- Holds two neighbouring vane rows of a vacuum pump at their distance and centres the pile.
- 1,600 a year, four in each pump.
- Datum: the top of the 0.5 mm thick sheet rim that it stands on; rims are Ø222.6 outside, in two halves.
- The next rim above rests on it at +12.5.
- Ring below: a lip Ø222.64 ends at −0.5, and its shoulder lies at −2.5.
- Ring above: a skirt with a bore of Ø222.8 comes down to +11.
- Outside is the casing's bore, Ø226. Inside, blades of Ø216 spin from +5.5 to +11.5 with only 1 mm to the vane rows, so errors in height must not add up.
- An O-ring on top of the pile presses it together.

The spacer's height is the blade gap's accuracy, so it is turned from aluminium 6061-T6 and its 12.5 mm between rims is held to 0.02 mm.

Its bore of Ø218 leaves 1 mm to the blade tips, and its outside of Ø225.8 leaves 0.1 mm to the casing all round.

The ends are stepped. A skirt with a bore of Ø222.8 reaches 2 mm down, round the sheet rim and over the lip of the ring below. At the top a lip of Ø222.64, 2 mm high, enters the next skirt. The play of 0.08 mm on the radius centres the pile and still lets it be lifted apart.

The skirt stops 0.5 mm above the shoulder of the ring below. The pressing force therefore always goes through the vane rims and grips them.

The model, in CadQuery:

```python
"""Lower spacer."""

import cadquery as cq

wide_slip = 0.08
throat_r = 109
rotor_z = 280
intake_row = (20, 57, 21, 42, 34, 2.2, 1.2)
middle_row, lower_row = (10, 66, 27, 34, 24, 1.8, 1.2), (6, 80, 35, 24, 18, 1.4, 1)
intake_vanes, middle_vanes = (10, 57, 20, 12.5, 2), (8, 66, 22, 11.5, 2)
lower_vanes = (5, 80, 32, 20)
vane_t = 0.5
rotor_rows = [intake_row] + 2 * [middle_row] + 5 * [lower_row]
stator_rows = [intake_vanes] + 2 * [middle_vanes] + 4 * [lower_vanes]
blade_gap = 1
spacer_r, step_r, step_h = 112.9, 111.4, 2
row_z = [rotor_z - sum(r[0] + s[0] + 2 * blade_gap for r, s in zip(rotor_rows[:k], stator_rows)) - row[0]
         for k, row in enumerate(rotor_rows)]
stator_z = [z - blade_gap - row[0] for z, row in zip(row_z, stator_rows)]


def spacer_section(height, rim_t, lip_r=step_r - wide_slip, lip_h=step_h):
    """Outside and inside of a spacer that bears on a stator's rim at z = 0; its skirt steps onto the ring below."""
    low, ledge = 0.5 - rim_t - step_h, height - step_h
    return ([(spacer_r, low), (spacer_r, ledge), (lip_r, ledge), (lip_r, ledge + lip_h)],
            [(step_r, low), (step_r, 0), (throat_r, 0), (throat_r, ledge + lip_h)])


rim_top_z = [z + t for z, t in zip(stator_z, [row[0] for row in stator_rows[:3]] + 4 * [vane_t])]
lower_spacer = spacer_section(stator_z[2] - rim_top_z[3], vane_t)
section = lower_spacer[0] + lower_spacer[1][::-1]

result = cq.Workplane("XZ").polyline(section).close().revolve(360, (0, 0, 0), (0, 1, 0))
```
